In a two-stage planetary reducer for a gutter robot's auger, one piece has to carry the first stage's planets and drive the second stage. Take the front face of the second stage's planets as zero and measure toward the motor. Those three planets, 4.8 wide with 21 teeth of module 0.5 and shift −0.25, circle at 8.25 mm radius and need a 12-tooth sun. The first stage's three planets sit from 7.9 to 12.7 on the same radius, with 3.56 mm bores. The ring gears' teeth leave 25.9 mm clear. Ahead, from −0.3 to −3.7, the output axle has a 3 mm hole that can steady the piece. It turns at 2,700 rpm in grease and passes on 0.16 N m at the peak, and an estimated 0.8 N m in a sudden jam. The yearly number is 40,000.

I make disc, pins, sun and nose as one sintered steel piece. Separate pins and a pressed-on sun would add joints that a jam could turn or loosen, and every level here can be pressed along one axis.

The disc is 2.7 mm thick and 25.4 across, which leaves 0.25 mm to the ring's teeth and 0.2 mm to the planets on each side. Three 3.4 mm pins reach to the far end of the first planets.

The sun has 12 teeth of module 0.5, shifted +0.25 to match the planets. In a jam its three meshes share 0.8 N m at 3 mm radius, about 89 N each. Over 4.8 mm of face that is some 130 MPa in the teeth, which is why this end has to be steel. A nose of 2.85 mm runs 2.5 mm deep in the axle's hole and steadies the sun.

The part in build123d (millimetres):

```python
"""First carrier. Carries the first planets behind it and the second sun before it; its nose runs in the axle. z points to the motor, and the brief's zero lies at z = -4.2."""

import math
from build123d import *

DRAFT = 0.6
PLANET_MODULE = 0.5
SUN_TEETH = 12
PLANET_TEETH = 21
SHIFT = 0.25
ORBIT = PLANET_MODULE * (SUN_TEETH + PLANET_TEETH) / 2
PLANET_BACKLASH = 0.07
PLANET_W, PLANET_PIN, STAGE_Y = 4.8, 3.4, (3.7, -4.2)  # front faces of the first and second stage's planets
RING_BORE = 25.9
ACROSS = {"x": (Plane.YZ, 1), "y": (Plane.XZ, -1), "z": (Plane.XY, 1)}  # sketch plane for each axis


def across(axis, at):
    """The sketch plane square to an axis; its coordinates are the other two axes, in their order."""
    plane, way = ACROSS[axis]
    return plane.offset(way * at)


class Post(BasePartObject):
    """A round boss or core pin along an axis, of diameter d at its root."""

    def __init__(self, axis, at, d, root, tip, draft=DRAFT, mode=Mode.ADD):
        start, length = across(axis, root), abs(tip - root)
        plane = Plane(start.from_local_coords(at), z_dir=across(axis, tip).origin - start.origin)
        end_r = d / 2 - length * math.tan(math.radians(draft))
        super().__init__(Solid.make_cone(d / 2, end_r, length, plane) if draft else Solid.make_cylinder(d / 2, length, plane), mode=mode)


CENTRE = (0, 0)


def polar(r, degrees):
    return r * math.cos(math.radians(degrees)), r * math.sin(math.radians(degrees))


def gear_outline(module, teeth, shift=0, backlash=PLANET_BACKLASH, radii=None, turn=0):
    """Involute teeth of 20 degrees, the first at the angle turn; backlash comes off each tooth. radii: root and tip, if they are not standard."""
    pressure, pitch_r = math.radians(20), module * teeth / 2
    base_r = pitch_r * math.cos(pressure)
    root_r, tip_r = radii or (pitch_r + module * (shift - 1.25), pitch_r + module * (shift + 1))
    half_tooth = (module * (math.pi / 2 + 2 * shift * math.tan(pressure)) - backlash) / (2 * pitch_r)

    def half_angle(r):
        slope = math.acos(min(base_r / r, 1))
        return math.degrees(half_tooth + math.tan(pressure) - pressure - math.tan(slope) + slope)

    start_r = base_r if base_r > root_r + 0.05 else root_r
    flank, step, edges = [start_r, (start_r + tip_r) / 2, tip_r], 360 / teeth, []
    for k in range(teeth):
        middle = turn + k * step
        rise, fall = ([polar(r, middle + side * half_angle(r)) for r in flank] for side in (-1, 1))
        foot, heel, next_foot = (polar(root_r, middle + a) for a in (-half_angle(start_r), half_angle(start_r), step - half_angle(start_r)))
        edges += [Edge.make_three_point_arc(*rise), Edge.make_line(rise[-1], fall[-1]), Edge.make_three_point_arc(*fall[::-1]), Edge.make_line(heel, next_foot)]
        if start_r > root_r:
            edges += [Edge.make_line(foot, rise[0]), Edge.make_line(fall[0], heel)]
    return Face(Wire(edges))


CARRIER_T = 2.7


def sun_outline():
    return gear_outline(PLANET_MODULE, SUN_TEETH, SHIFT)


back = STAGE_Y[0] - 0.2
with BuildPart() as carrier:
    Post("z", CENTRE, RING_BORE - 0.5, back - CARRIER_T, back, draft=0)
    with PolarLocations(ORBIT, 3):
        Post("z", CENTRE, PLANET_PIN, back, STAGE_Y[0] + PLANET_W, draft=0)
    extrude(Pos(0, 0, STAGE_Y[1]) * sun_outline(), back - CARRIER_T - STAGE_Y[1], dir=(0, 0, 1))
    Post("z", CENTRE, 2.85, STAGE_Y[1], STAGE_Y[1] - 2.8, draft=0)

result = carrier.part
```
